At the rear of an unmanned aircraft, this piece closes the body and joins two tail panels to a 32 mm boom tube; 12 a year, outdoors, with rain running in at the panel roots. Measured aft from the body joint (86 wide, from 41 below to 44 above the boom's axis), the boom ends at 205 mm, and a 12 mm safety-key socket sits in the rear end, no further aft than 380 mm. The panels rise 42 degrees to each side with roots 62 mm from the axis, 240 long and 26 thick from 50 mm aft; each brings a 12 mm spar at 185 mm that starts 18 mm from the axis and is held by an M3 screw 53 mm from it, a 6 mm dowel at 85 mm, a 40 x 20 mm servo centred at 138 mm (holes 48 x 10) with a 3 mm lead that comes through the body 20 mm beside and 18 mm above the boom's axis, and 40 N of air load 300 mm out from its root.

Sockets at three angles inside a thin skin would need a many-part mould. Sintered PA12 makes them in one piece without tooling.

Each panel bends its root with 40 N × 0.3 m = 12 N m. Over a socket 44 mm deep that is at least 270 N at each end, too much for a 1 mm skin. The spars also stop just outside the boom, so they cannot brace each other. I therefore put a Y-shaped frame about 18 mm thick round the boom at the spars. It ties both sockets to the boom and, through an 8 mm web in the crotch, to each other.

A second sleeve, 30 mm long at the front, holds the boom in line on thin webs. The boom's bore is 32.3 mm for glue and ends in a 28 mm lip, which stops the tube but lets the key's lead through. The servos drop into pockets in the stubs from the root faces. A 5 mm drain just behind the front wall, at the lowest point, lets rain out.

The part in build123d (millimetres):

```python
"""Tail cone. Closes the boom; each stub holds a flap servo and the sockets of a tail panel. A Y-shaped frame joins both spar sockets to each other and to the boom.

y runs aft and is 1460 at the body joint; z runs up and is 716 at the boom's axis; port is +x."""

import math
from bisect import bisect
from functools import cache
from itertools import accumulate
from build123d import *

NOSE_Y = -535
CONE_Y = 1460
END_Y = 1790
POD = [(NOSE_Y, 0, 415, 415, 415, 2, 2), (-520, 40, 375, 417, 459, 2, 2), (-480, 72, 344, 422, 496, 2, 2),
       (-420, 96, 325, 432, 535, 2, 2.05), (-340, 119, 311, 450, 598, 2, 2.15), (-240, 143, 300, 470, 684, 2, 2.3),
       (-120, 170, 291, 485, 754, 2, 2.45), (0, 194, 286, 490, 793, 1.9, 2.55), (140, 209, 284, 490, 813, 1.75, 2.6),
       (280, 211, 285, 500, 817, 1.65, 2.6), (410, 200, 290, 560, 808, 1.6, 2.55), (560, 155, 318, 670, 786, 1.6, 2.5),
       (720, 110, 440, 688, 763, 1.8, 2.25), (900, 79, 585, 700, 752, 2, 2.05), (1100, 58, 654, 709, 751, 2, 2),
       (1300, 48, 670, 714, 754, 2, 2), (1460, 43, 675, 717, 760, 2.2, 2), (1580, 42, 678, 722, 769, 2.8, 2),
       (1700, 32, 688, 720, 757, 2.5, 2), (END_Y, 10, 707, 718, 729, 2, 2)]
SHOULDER_X, SHOULDER_Z, SHOULDER_FROM, SHOULDER_TO = 226, 702, 40, 300
SHOULDER_FADE = dict(ahead=86, behind=70, above=28, below=35)
SHELL = 1.0
BOOM_D = 32
BOOM_Z = 716
BOOM_END = 1665
FLAP_WAY = (20, 734)
ARMING_D = 12
RIB = 1.0
FIT = 0.3
PUSH_L = 70
SERVO = (40, 20, 45)
SERVO_AXIS = 10
SERVO_HOLES = (48, 10)
TAIL_Y = 1510
TAIL_ANGLE = 42
TAIL_ROOT = 62
TAIL_TIP = 700
TAIL = ((TAIL_ROOT, 0, 0, 240, 26, 0), (TAIL_TIP, 52.5, 0, 165, 15, 0))
FLAP_HINGE = 0.7
TAIL_SPAR, TAIL_SPAR_Y, TAIL_SPAR_XS, TAIL_SCREW_X, TAIL_DOWEL_Y = (12, 1), 135, (18, 460), 53, 35
TAIL_FRAME, TAIL_CROTCH = 18, 8  # thicknesses of the frame in the cone
DRAIN_D, DRAIN_Y = 5, CONE_Y + 5  # rain that runs in at the panels' roots leaves at the cone's lowest point
X, Y, Z = Vector(1, 0, 0), Vector(0, 1, 0), Vector(0, 0, 1)
CUT = Mode.SUBTRACT


def at(origin, z=Z, x=None):
    return Location(Plane(origin, x_dir=x, z_dir=z))


def grid(dx, dy, x=0, y=0):
    return [(x + a * dx / 2, y + b * dy / 2) for a in (-1, 1) for b in (-1, 1)]


def steps(a, b, step):
    count = max(round((b - a) / step), 1)
    return [a + (b - a) * k / count for k in range(count + 1)]


def rod(a, b, d):
    a, b = Vector(a), Vector(b)
    return Solid.make_cylinder(d / 2, (b - a).length, Plane(a, z_dir=b - a))


def brick(xs, ys, zs):
    return Solid.make_box(xs[1] - xs[0], ys[1] - ys[0], zs[1] - zs[0], Plane((xs[0], ys[0], zs[0])))


@cache
def pod_row(y):
    """The sizes of POD at y, on a smooth curve that rounds off the nose."""
    knots, u = [math.sqrt(row[0] - NOSE_Y) for row in POD], math.sqrt(y - NOSE_Y)
    k = min(bisect(knots, u), len(POD) - 1) - 1
    h = knots[k + 1] - knots[k]
    t, sizes = (u - knots[k]) / h, []
    for column in list(zip(*POD))[1:]:
        p, q = ((column[b] - column[a]) / (knots[b] - knots[a]) for a, b in ((max(i - 1, 0), min(i + 1, len(POD) - 1)) for i in (k, k + 1)))
        sizes.append((1 + 2 * t) * (1 - t) ** 2 * column[k] + t * (1 - t) ** 2 * h * p + t * t * (3 - 2 * t) * column[k + 1] + t * t * (t - 1) * h * q)
    return sizes


def pod_point(y, turn):
    """x and z on the port skin, from the top (turn = pi / 2) to the keel: an oval, drawn out into the wing shoulder."""
    half, belly, widest, top, above, below = pod_row(y)
    high, n = (top - widest, above) if turn > 0 else (widest - belly, below)
    c, s = abs(math.cos(turn)), math.sin(turn)
    r = (c ** n + abs(s) ** n) ** (-1 / n)
    x, z = half * r * c, widest + high * r * s
    ahead, behind = (12 * math.log1p(math.exp(past / 12)) for past in (SHOULDER_FROM - y, y - SHOULDER_TO))
    rise = z - SHOULDER_Z + ahead / 4
    away = math.hypot(ahead / SHOULDER_FADE["ahead"], behind / SHOULDER_FADE["behind"], rise / SHOULDER_FADE["above" if rise > 0 else "below"], 0.6) - 0.6
    flank = 1 - (1 - min(1, 2.2 * r * c)) ** 2
    return x + (SHOULDER_X - x) * math.exp(-away - 0.12 * away ** 2) * flank, z


def pod_normal(y, turn):
    """The skin's outward normal, scaled to a length of one across the pod."""
    if abs(turn) > math.pi / 2 - 1e-6:
        out = (0, math.copysign(1, turn))
    else:
        (x0, z0), (x1, z1) = pod_point(y, turn + 0.002), pod_point(y, turn - 0.002)
        out = ((z0 - z1) / math.hypot(x1 - x0, z1 - z0), (x1 - x0) / math.hypot(x1 - x0, z1 - z0))
    (x0, z0), (x1, z1) = pod_point(y, turn), pod_point(y + 0.1, turn)
    return Vector(out[0], -((x1 - x0) * out[0] + (z1 - z0) * out[1]) / 0.1, out[1])


@cache
def pod_curve(y, inset=0, count=48):
    """The port half of the section at y, inset from the skin."""
    turns = [math.pi * (0.5 - k / 400) for k in range(401)]
    fine = [pod_point(y, turn) for turn in turns]
    run = [0, *accumulate(math.dist(a, b) for a, b in zip(fine, fine[1:]))]
    points = []
    for k in range(count + 1):
        s = run[-1] * k / count
        i = min(bisect(run, s), 400) - 1
        turn = turns[i] - math.pi / 400 * (s - run[i]) / (run[i + 1] - run[i])
        (x, z), out = pod_point(y, turn), pod_normal(y, turn)
        points.append(Vector(x - out.X * out.length * inset if 0 < k < count else 0, y, z - out.Z * out.length * inset))
    step = (points[1] - points[0]).length
    return Edge.make_spline(points, [X * step, -X * step], parameters=list(range(count + 1)), scale=False)


def pod_body(ys, inset=0, whole=False, count=48):
    """The solid inside the skin over the stations ys: its port half, or both."""
    curves = [pod_curve(y, inset, count) for y in ys]
    return Solid.make_loft([Wire([c, c.mirror(Plane.YZ) if whole else Edge.make_line(c @ 1, c @ 0)]) for c in curves])


def mirrored(*points):
    return [(s * x, z) for x, z in points for s in (-1, 1)]


def station(surface, x):
    """Leading edge, height, chord, thickness and camber of a surface such as TAIL at x."""
    root, tip = surface
    share = max(x - root[0], 0) / (tip[0] - root[0])
    return [a + (b - a) * share for a, b in zip(root[1:], tip[1:])]


def foil_point(sizes, t, side, inset=0):
    """y and z at the share t of the chord, on the upper (1) or lower (-1) side, or on the mean line (0), of a four-digit section."""
    edge, height, chord, thick, camber = sizes
    half = 5 * thick * (0.2969 * math.sqrt(t) - 0.126 * t - 0.3516 * t ** 2 + 0.2843 * t ** 3 - 0.1036 * t ** 4) + 0.5 * t
    y, z = edge + t * chord, height + camber * (1 - ((t - 0.4) / (0.4 if t < 0.4 else 0.6)) ** 2) + side * half
    if not inset or t == 0:
        return y + inset, z
    y1, z1 = foil_point(sizes, t + 1e-4, side)
    step = math.hypot(y1 - y, z1 - z)
    return y + side * inset * (z1 - z) / step, z - side * inset * (y1 - y) / step


def foil(sizes, x, inset=0, end=1.0):
    """The section at x, from its nose to the share end of the chord."""
    roots = [k / 10 for k in range(10, -11, -1) if k == 0 or end * k * k / 100 * sizes[2] > inset]
    points = [Vector(x, *foil_point(sizes, end * u * u, math.copysign(1, u), inset)) for u in roots]
    return Wire([Edge.make_spline(points, parameters=[1 - u for u in roots]), Edge.make_line(points[-1], points[0])])


def panel(surface, xs, inset=0, end=1.0):
    return Solid.make_loft([foil(station(surface, x), x, inset, end) for x in xs], ruled=True)


def hinge(surface, share, x):
    """The point of a hinge line at x, and the radius of the control surface's nose there."""
    (y, top), (_, bottom) = (foil_point(station(surface, x), share, side) for side in (1, -1))
    return Vector(x, y, (top + bottom) / 2), (top - bottom) / 2


FLAP_Y = hinge(TAIL, FLAP_HINGE, TAIL_ROOT)[0].Y
PANEL = Pos(0, TAIL_Y, BOOM_Z) * Rot(0, -TAIL_ANGLE, 0)
TAIL_SERVO_Y = FLAP_Y - PUSH_L + SERVO_AXIS - SERVO[0] / 2  # the middle of its case
ARMING = at((0, END_Y, POD[-1][3]), Y, Z)


def along_tail(xs, y, d):
    return rod((xs[0], y, 0), (xs[1], y, 0), d)


def pair(*solids):
    return [side for solid in solids for side in (PANEL * solid, (PANEL * solid).mirror(Plane.YZ))]

def round_boom(start, end, d):
    return rod((0, start, BOOM_Z), (0, end, BOOM_Z), d)

def spar_span(thick):
    return TAIL_SPAR_Y - thick / 2, TAIL_SPAR_Y + thick / 2

screw, spar_y, mouth = Vector(TAIL_SCREW_X, TAIL_SPAR_Y, -8.5), TAIL_Y + TAIL_SPAR_Y, CONE_Y + 30
webs = [brick((-x, x), (CONE_Y, mouth), (BOOM_Z - z, BOOM_Z + z)) for x, z in ((RIB / 2, 60), (60, RIB / 2))]  # tie the front sleeve to the skin
frame = [round_boom(2 * spar_y - BOOM_END, BOOM_END + 2.5, BOOM_D + 3), round_boom(spar_y - TAIL_FRAME / 2, spar_y + TAIL_FRAME / 2, BOOM_D + 10),
         brick((-60, 60), (spar_y - RIB, spar_y + RIB), (BOOM_Z - 60, BOOM_Z + 60)),
         *pair(brick((0, 70), spar_span(TAIL_FRAME - 0.4), (-15, 15)), brick((0, 70), spar_span(TAIL_CROTCH), (0, 50)))]
kept = [round_boom(CONE_Y - 5, mouth, BOOM_D + 3), *webs, *frame, rod(ARMING.position, ARMING.position - Y * 12, ARMING_D + 4),
        *pair(brick((33, 70), (TAIL_SERVO_Y - 29, TAIL_SERVO_Y + 29), (-11.5, 11.5)), along_tail((38, 70), TAIL_DOWEL_Y, 9.5))]
bores = [round_boom(CONE_Y - 5, BOOM_END + 0.5, BOOM_D + FIT), round_boom(BOOM_END, BOOM_END + 5, BOOM_D - 4), rod(ARMING.position + Y, ARMING.position - Y * 14, ARMING_D + 0.2),
         *(rod((x, CONE_Y - 1, z), (x, CONE_Y + 3, z), 7) for x, z in mirrored(FLAP_WAY)), rod((0, DRAIN_Y, BOOM_Z - 60), (0, DRAIN_Y, BOOM_Z - 35), DRAIN_D),
         *pair(brick((34.5, 70), (TAIL_SERVO_Y - 20.3, TAIL_SERVO_Y + 20.3), (-10.3, 10.3)), along_tail((28, 40), TAIL_SERVO_Y - 12, 10),
               along_tail((TAIL_SPAR_XS[0] - 0.5, 70), TAIL_SPAR_Y, TAIL_SPAR[0] + FIT), along_tail((41, 70), TAIL_DOWEL_Y, 6.2),
               rod(screw - Z * 6, screw, 6.5), rod(screw - Z, screw + Z * 17, 3.4),
               *(rod((TAIL_ROOT - 10, y, z), (70, y, z), 2.4) for y, z in grid(*SERVO_HOLES, TAIL_SERVO_Y)))]
with BuildPart() as room:
    add(pod_body(steps(CONE_Y + 2, END_Y - 2, 22), SHELL, True, 16))
    add(pair(panel(TAIL, (20, TAIL_ROOT - 2), SHELL, 0.9)))
    for solid in kept:
        add(solid, mode=CUT)
with BuildPart() as cone:
    add(pod_body(steps(CONE_Y + 0.1, END_Y, 22), 0, True, 16))
    add(pair(panel(TAIL, (16, TAIL_ROOT))))
    add(room.part, mode=CUT)
    for solid in bores:
        add(solid, mode=CUT)

result = cone.part
```
